A pair of these levers, 2,400 a year, swings the upper arm of a spot welding gun through 15°, driven by a cylinder that pushes with 8 kN steadily and 12 kN in peaks, shared by the two. From the pivot, with x toward the electrodes and z up, the pivot's bush is 44 mm outside, the cylinder's 25 mm pin sits at x −131, z 296, and the arm's holder lies flat against the inner side with M10 threads at x 0 and 30, z 212 and 264, and 16 mm dowel holes at x 15, z 196 and 282. The electrodes press 623 mm ahead of the pivot, and a fixed bar in the same plane begins 52 mm below it.

All forces lie in one plane, so a flat plate does the job. It is laser cut from 20 mm 6061-T6, faced to 19 mm so that the pair matches, then bored, drilled and reamed. The two levers are alike and take their flanged bushes from the inner side, which is one face of the plate on one lever and the other face on its mate. The bore is therefore chamfered 0.8 mm on both faces: with a chamfer on one face only, one bush of each pair would meet a sharp edge and its flange might not seat.

The holder's joint is the hard place. At 8 kN the electrodes press with 4.2 kN, and each lever passes half the moment about the dowels, 4,155 × 0.608 / 2 = 1,260 Nm. Over the dowels' 86 mm that is 14.7 kN each, or 48 MPa on the plate's 19 mm, and 72 MPa in peaks. The dowels take it; the M10 screws only clamp. The dowel holes are finished through lever and holder together.

The outline is a broad head that joins pin and holder, and a leg 92 mm wide down to the pivot. The foot is rounded and stays within 47 mm of the pivot, so it swings clear of the bar. Rows of spare 9 mm holes carry nothing here.

CAD program (build123d, mm):

```python
"""Gun lever. One of the two levers that swing the upper arm.

It is drawn flat, with the brief's z as y and its thickness along z; the pivot stands at x 710, y 14.
"""

import math
from collections import namedtuple
from build123d import *
from build123d.topology import SkipClean

LEAD_IN = 0.8
CLEARANCE = {3: 3.4, 4: 4.5, 5: 5.5, 6: 6.6, 8: 9, 10: 11, 12: 13.5, 16: 17.5, 20: 24, 24: 30}
GUN_PLATE_T = 19
GUN_PLATE_STOCK = 20
GUN_PIVOT = (710, 14)
ROD_PIVOT = (579, 310)
PIVOT_D = 40
PIN_D = 25
UPPER_ARM_Z = 262
LEVER = [(664, -32, 44), (756, -32, 44), (752, 346, 8), (574, 348, 24), (532, 308, 20), (626, 86, 30), (664, 60, 20)]
GRID_X, GRID_PITCH, GRID_D = (680, 710, 740), 26, 9
GUN_DOWEL, HOLDER_DOWELS = (16, 40), [(725, -52), (725, 34)]  # the dowels carry the bending moment of the arm
FEATURES = []  # the machined features of the piece last built, in their order


class Side(namedtuple("Side", "axis sign level")):
    """A plane square to x, y or z that looks out along sign. A point on it is given by its two other coordinates."""

    def point(self, at=(0, 0), out=0):
        return Vector(*at[:self.axis], self.level + self.sign * out, *at[self.axis:2])

    @property
    def normal(self):
        return self.point(out=1) - self.point()

    def plane(self, at=(0, 0)):
        return Plane(self.point(at), x_dir=(0, 1, 0) if self.axis == 0 else (1, 0, 0), z_dir=self.normal)

    def at(self, at=(0, 0)):
        return self.plane(at).location

    def sunk(self, depth):
        return Side(self.axis, self.sign, self.level - self.sign * depth)


def left(y): return Side(1, 1, y)


def top(z): return Side(2, 1, z)


def under(z): return Side(2, -1, z)


def shifted(points, by):
    return [(p[0] + by[0], p[1] + by[1], *p[2:]) for p in points]


def corners(points):
    """An outline through corners (u, v, radius), as runs (start, end) and arcs (start, middle, end)."""
    turns = []
    for before, here, after in zip([points[-1], *points], points, [*points[1:], points[0]]):
        p, radius = complex(*here[:2]), here[2] if len(here) > 2 else 0
        a, b = [(way := complex(*q[:2]) - p) / abs(way) for q in (before, after)]
        half = math.acos(max(-1, min(1, (a / b).real))) / 2
        back = radius / math.tan(half)
        turns.append([p + a * back, p + (a + b) / abs(a + b) * radius * (1 / math.sin(half) - 1), p + b * back] if radius else [p])
    return joined(turns)


def joined(turns):
    runs = []
    for turn, following in zip(turns, turns[1:] + turns[:1]):
        runs += [turn] * (len(turn) == 3) + [[turn[-1], following[0]]] * (abs(turn[-1] - following[0]) > 1e-6)
    return [[(p.real, p.imag) for p in run] for run in runs]


def sketch(side, outline):
    return Face(Wire([(Edge.make_line if len(run) == 2 else Edge.make_three_point_arc)(*map(side.point, run)) for run in outline]))


def spun(side, profile, at=(0, 0), seam=0):
    """A body of revolution about the side's normal, from corners (radius, height, corner radius)."""
    return Solid.revolve(sketch(left(0), corners(profile)), 360, Axis.Z).moved(side.at(at) * Rot(0, 0, seam))


def cut(*solids):
    with SkipClean():
        add(list(solids), mode=Mode.SUBTRACT, clean=False)


def note(kind, **sizes):
    FEATURES.append(dict(kind=kind, **sizes))


def holes(side, points, profile):
    cut(*(spun(side, profile, at) for at in points))


def bore(side, at, d, depth, lead=LEAD_IN):
    """A flat-bottomed seat with a lead-in chamfer."""
    note("bore", side=side, at=at, d=d, depth=depth, lead=lead)
    holes(side, [at], [(0, 0), *([(d / 2 + lead, 0)] if lead else []), (d / 2, -lead), (d / 2, -depth), (0, -depth)])


def lead_in(side, at, d):
    """The lead-in chamfer at the far mouth of a through bore."""
    note("cone", side=side, at=at, d=d, depth=LEAD_IN, angle=45)
    holes(side, [at], [(0, 0), (d / 2 + LEAD_IN, 0), (d / 2, -LEAD_IN), (0, -LEAD_IN)])


def drill(side, points, d, depth):
    note("drill", side=side, points=points, d=d, depth=depth)
    holes(side, points, [(0, 0), (d / 2, 0), (d / 2, -depth), (0, -depth - 0.3 * d)])


def ream(side, points, d, depth):
    core = d - 0.15
    note("drill", side=side, points=points, d=core, depth=depth + 0.5, ream=d)
    holes(side, points, [(0, 0), (d / 2, 0), (d / 2, -depth), (core / 2, -depth), (core / 2, -depth - 0.5), (0, -depth - 0.5 - 0.3 * core)])


def plate(outline, thickness, openings=(), stock=None):
    """A flat piece on z = 0, cut from sheet with its openings; stock is the plate from which it is faced."""
    note("plate", outline=outline, thickness=stock or thickness, openings=list(openings))
    extrude(sketch(top(0), outline), thickness, dir=(0, 0, 1))
    if openings:
        extrude([sketch(top(0), opening) for opening in openings], thickness, dir=(0, 0, 1), mode=Mode.SUBTRACT)


HOLDER_SCREWS = [(x, z) for x in GRID_X[1:] for z in (-36, 16)]
UPPER_HOLDER_SCREWS = shifted(HOLDER_SCREWS, (0, UPPER_ARM_Z))
UPPER_HOLDER_DOWELS = shifted(HOLDER_DOWELS, (0, UPPER_ARM_Z))


def grid(z0, z1, taken):
    """The rows of spare holes; these arms are dowelled in one place and can't be moved along them."""
    return [(x, z) for x in GRID_X for z in range(z0, z1, GRID_PITCH) if all(math.dist((x, z), at) > 20 for at in taken)]


with BuildPart() as lever:
    plate(corners(LEVER), GUN_PLATE_T, stock=GUN_PLATE_STOCK)
    face = top(GUN_PLATE_T)
    bore(face, GUN_PIVOT, PIVOT_D + 4, GUN_PLATE_T + 0.5)
    lead_in(under(0), GUN_PIVOT, PIVOT_D + 4)  # the two levers of a pair take their bushes from opposite faces
    ream(face, [ROD_PIVOT], PIN_D, GUN_PLATE_T + 1)
    ream(face, UPPER_HOLDER_DOWELS, GUN_DOWEL[0], GUN_PLATE_T + 1)
    drill(face, UPPER_HOLDER_SCREWS, CLEARANCE[10], GUN_PLATE_T)
    drill(face, grid(96, 335, UPPER_HOLDER_SCREWS + UPPER_HOLDER_DOWELS), GRID_D, GUN_PLATE_T)

result = lever.part
```
